- Job: shields the cables that rise through a robot's hollow swing axis, and turns with the turret, 330° in all at up to 100°/s.
- Datum: the top face of the turret's pad; distances run down from it.
- Turret: can be bored for the pipe over the first 38 mm, where its iron ends.
- Ball bearing 80 × 110 × 16 of a gear turning at up to 650 rpm: its inner ring sits on the pipe from 53 to 69 mm. Gear load up to 1.5 kN, shared with a second bearing.
- Shaft seal for 80 mm, fixed in the base, from 222 to 232 mm. It keeps grease off the cables.
- Below the seal the base leaves an 84 mm hole, which ends 262 mm down.
- A rounded plastic bush goes into each end and must leave 60 mm free.
- The pipe goes in last, from above.
- Yearly need: 1,000.

Going in from above sets the order of diameters: each must pass the seats above it. The running length is 79.97 mm across, for bearing and seal. Above it the pipe steps up to 82.05 mm, which presses into an 82 mm bore in the turret. So the ground surface slides through that bore untouched, and only the last 38 mm is pressed. An 88 mm head, 8 mm high, stops it on the pad.

The bore is 70 mm. That leaves a 5 mm wall for each bush round the 60 mm opening, and 5 mm of steel under bearing and seal. The pipe is 272 mm long and ends 2 mm below the base's hole. The chamfer at the foot is 4 mm long at 30° to the axis, which starts it at 75.4 mm. One of 1.5 mm would be too short and too steep for the seal: it would start at 77 mm and rise at 45°, where an 80 mm shaft should start at 75.5 mm or less and rise at 15 to 30°. The pipe comes against the lip's open side and could then fold or cut it.

I turn it from thick-walled S355 tube, of which the head's 88 mm sends about half into chips, where solid bar would lose four fifths, and grind the press fit and the running length. The rest is blackened.

The model, in CadQuery:

```python
"""Cable pipe. z points up, and the top face of the turret's pad is at z = 440."""

import math
import cadquery as cq

SLIP = 0.03
PRESS = 0.05

FLOOR_UNDER = 182
SWING_PAD = 440
PIPE_BORE, PIPE_FOOT, PIPE_TOP, PIPE_SEAT = 70, FLOOR_UNDER - 6, SWING_PAD + 8, 44
LIP_LEAD, LIP_ANGLE = 4, 30  # the foot's chamfer, which opens the seal's lip: length, and angle to the axis
LIP_START = 80 - SLIP - 2 * LIP_LEAD * math.tan(math.radians(LIP_ANGLE))

# The turned profile, as points (radius, z)
CABLE_PIPE = [
    (PIPE_BORE / 2, PIPE_FOOT + 1),
    (PIPE_BORE / 2 + 1, PIPE_FOOT),
    (LIP_START / 2, PIPE_FOOT),
    ((80 - SLIP) / 2, PIPE_FOOT + LIP_LEAD),
    ((80 - SLIP) / 2, SWING_PAD - PIPE_SEAT),
    ((82 + PRESS) / 2, SWING_PAD - PIPE_SEAT + 1),
    ((82 + PRESS) / 2, SWING_PAD),
    (88 / 2 - 0.5, SWING_PAD),
    (88 / 2, SWING_PAD + 0.5),
    (88 / 2, PIPE_TOP - 1),
    (88 / 2 - 1, PIPE_TOP),
    (PIPE_BORE / 2 + 1, PIPE_TOP),
    (PIPE_BORE / 2, PIPE_TOP - 1),
]  # also carries the centre gear's upper bearing

result = cq.Workplane("XZ").polyline(CABLE_PIPE).close().revolve(360, (0, 0, 0), (0, 1, 0))
```
